Under a robotic mower, one cover has to carry the 1.2 kg battery and seal its bay, together with the switch bay behind it, against a hose (IP56). Measured from the midline and forward from the drive axle, the tub's flat underside is 234 mm wide and runs from 152 to -47 mm, with front corners of 37 mm radius, 58 mm above ground; it has pilot holes for 4.2 mm screws at ±105/110, ±105/40, 0/143 and 0/-1, and a foam gasket 6 mm wide, 2.5 mm thick and 1.6 mm when squeezed, whose outline spans ±98.5 mm and 6 to 137 mm with 10 mm corners. The battery, 176 x 74 mm, is centred at 89 mm with its underside 59 mm above ground, and a rubber bung of 64 x 18 mm with 7 mm corners must give access at 27 mm; 20,000 a year.

One gasket surrounds both bays, so the cover is a single plate of 224 x 158 mm. It is 3.5 mm thick and injection moulded in PP-GF30, whose glass keeps it flat between screws that are up to 113 mm apart.

The foam must be squeezed to 1.6 mm, no more and no less. A boss 8.4 mm across at each of the six screws stands 1.6 mm high and meets the tub, so a strong hand can't crush the gasket. A low rim just inside the foam keeps it in place and ends 0.2 mm short of the tub.

Three ribs 2.6 mm high, 24 mm apart, carry the battery at its height and stiffen the plate beneath it. The opening for the bung lies inside the gasket's ring, so the bung has to seal as well. The underside is flat apart from the screw heads and the bung, so it slides over grass.

CAD program (build123d, mm):

```python
"""Hatch, as it lies in the mower.

The origin is on the ground under the middle of the drive axle, with z up. y counts toward the tail, so what the brief measures forward is negative here.
"""

import math
from build123d import *

WALL = 3.5
BOSS = 8.4
CLEAR = 4.6
GASKET_SET = 1.6
FLOOR_Z = 58
BAY_Y = -89
BATTERY = (176, 74, 46)
SERVICE_Y = -27
HATCH_FIX = [(105, -110), (105, -40), (0, -143), (0, 1)]


def both(half):
    """The points and their mirror images across the middle."""
    return [*half, *[(-c[0], *c[1:]) for c in half[::-1] if c[0]]]


def oblong(w, l, r=0, x=0, y=0):
    return [(x + sx * w / 2, y + sy * l / 2, r) for sx, sy in ((1, -1), (1, 1), (-1, 1), (-1, -1))]


def outline(corners, grow=0.0, z=0.0):
    """A closed outline through corners (x, y, radius), grown all round."""
    points = [Vector(c[0], c[1]) for c in corners]
    hand = math.copysign(1, sum(a.cross(b).Z for a, b in zip(points, points[1:] + points[:1])))
    arcs, edges = [], []
    for k, corner in enumerate(corners):
        a, b = (points[k] - points[k - 1]).normalized(), (points[(k + 1) % len(points)] - points[k]).normalized()
        na, nb = (Vector(v.Y, -v.X) * hand for v in (a, b))
        tip = points[k] + (na + nb) * (grow / (1 + na.dot(nb))) + Vector(0, 0, z)
        radius = max(corner[2] + grow * math.copysign(1, a.cross(b).Z * hand), 0.2) if len(corner) > 2 and corner[2] else 0
        back = radius * math.tan(math.acos(min(a.dot(b), 1)) / 2)
        arcs.append((tip - a * back, a, tip + b * back, radius))
    for (start, way, end, radius), following in zip(arcs, arcs[1:] + arcs[:1]):
        edges += [Edge.make_tangent_arc(start, way, end)] if radius else []
        edges += [Edge.make_line(end, following[0])] if (end - following[0]).length > 1e-6 else []
    return Wire(edges)


def prism(corners, *levels, on=Plane.XY):
    """An extrusion with draft and chamfers: each level is (height, how far the outline has grown there)."""
    if len(levels) == 2 and levels[0][1] == levels[1][1]:
        return Solid.extrude(on * Face(outline(corners, *levels[0][::-1])), on.z_dir * (levels[1][0] - levels[0][0]))
    return Solid.make_loft([on * outline(corners, grow, z) for z, grow in levels], ruled=True)


def turned(*profile):
    """A half section (r, z, radius) revolved about z."""
    return Solid.revolve(Plane.XZ * Face(outline(profile)), 360, Axis.Z)


def post(d, root, tip, draft=0.6):
    """A round post along z, d across at its tip and thicker toward its root; a core pin has the same shape."""
    return turned((0, root), (d / 2 + abs(tip - root) * math.tan(math.radians(draft)), root), (d / 2, tip), (0, tip))


def pin(d, z0, z1):
    return post(d, z0, z1, 0)


def rib(length, t, root, tip):
    """A drafted rib along x, t thick at its tip."""
    return prism(oblong(length, t), (root, abs(tip - root) * 0.01), (tip, 0))


HATCH_PLAN = both([(112, -150, 32), (112, 8, 12)])
HATCH_SEAL_PLAN, HATCH_SEAL_W = both([(98.5, -137, 10), (98.5, -6, 10)]), 6
HATCH_Z = FLOOR_Z - GASKET_SET
BATTERY_Z, SERVICE_OPENING = FLOOR_Z + 1, oblong(64, 18, 7, 0, SERVICE_Y)

with BuildPart() as hatch:
    add(prism(HATCH_PLAN, (HATCH_Z - WALL, -0.15), (HATCH_Z, 0)))
    with Locations(both(HATCH_FIX)):
        add(pin(BOSS, HATCH_Z, FLOOR_Z))
        Hole(CLEAR / 2)
    rim = [prism(HATCH_SEAL_PLAN, (HATCH_Z, -HATCH_SEAL_W - inset), (FLOOR_Z - 0.2, -HATCH_SEAL_W - inset)) for inset in (0.1, 1.9)]
    add(rim[0] - rim[1])  # holds the gasket
    with Locations((0, BAY_Y)), GridLocations(0, 24, 1, 3):  # ribs under the battery
        add(rib(BATTERY[0] - 10, 1.8, HATCH_Z, BATTERY_Z))
    add(prism(SERVICE_OPENING, (HATCH_Z - WALL, 0.05), (HATCH_Z, 0)), mode=Mode.SUBTRACT)

result = hatch.part
```
